Needed: the side member of a camera platform that a pipe crawler raises on swinging links. Two rails make the platform, and one shape should do for both sides. Datum: the front pivot.

- Pivots: at 0 and 100 to the rear. Each is a shoulder pin, screwed in from the outer side with 7 mm of M4 thread. The pins must stay parallel, or the links bind.
- A cross bar, 18 deep, joins the two rails with its middle 17 ahead of the front pivot. The joint is free to choose.
- Clearance: 15 below the pivots to the hull's lid, and 23 inward from the pin face to a tower.
- The crawler may be lifted by one rail, 80 N.
- Outdoors, wet and gritty.
- 400 a year.

Both pin threads must be parallel and exactly 100 apart, so the rail is milled from 6061 and the two are cut in one set-up.

The section is 10 wide and 16 high. Ten millimetres hold the 7 mm of pin thread with some to spare, and the threads go right through, so the same rail fits left and right. Strength doesn't set the size: with 80 N on the cross bar, one rail sees 80 × 9 / 107 = 7 MPa where the joint begins.

For the joint I cut away the lower half over the front 18 mm. The rail then rests on the cross bar, and the step behind locates it lengthwise. Two M3 screws, 9 apart, go down through the remaining 8 mm.

The rear end is rounded about its pivot, 8 mm in radius, and the rail is 134 long in all.

The model, in OpenSCAD:

```openscad
// Rail.

$fn = 96;

CLEARANCE_3 = 3.4;
SHAFT_SPAN = 100;
RAIL_W = 10;
RAIL_H = 16;
BAR_L = 18;
BAR_Y = -17;
RAIL_SCREW_PITCH = 9;
SIDES = [-1, 1];
eps = 0.01;

RAIL_SCREWS_Y = [for (s = SIDES) BAR_Y + s * RAIL_SCREW_PITCH / 2];

front = BAR_Y - BAR_L / 2;

module profile() {
    difference() {
        hull() {
            translate([SHAFT_SPAN, 0])
                circle(d = RAIL_H);
            translate([front, -RAIL_H / 2])
                square([-front, RAIL_H]);
        }
        translate([front - eps, -RAIL_H / 2 - eps])
            square([BAR_L + eps, RAIL_H / 2 + eps]);
        for (y = [0, SHAFT_SPAN])
            translate([y, 0])
                circle(d = 4);
    }
}

difference() {
    rotate([90, 0, 90])
        linear_extrude(height = RAIL_W, center = true)
            profile();
    for (y = RAIL_SCREWS_Y)
        translate([0, y, -eps])
            cylinder(d = CLEARANCE_3, h = RAIL_H / 2 + 2 * eps);
}
```
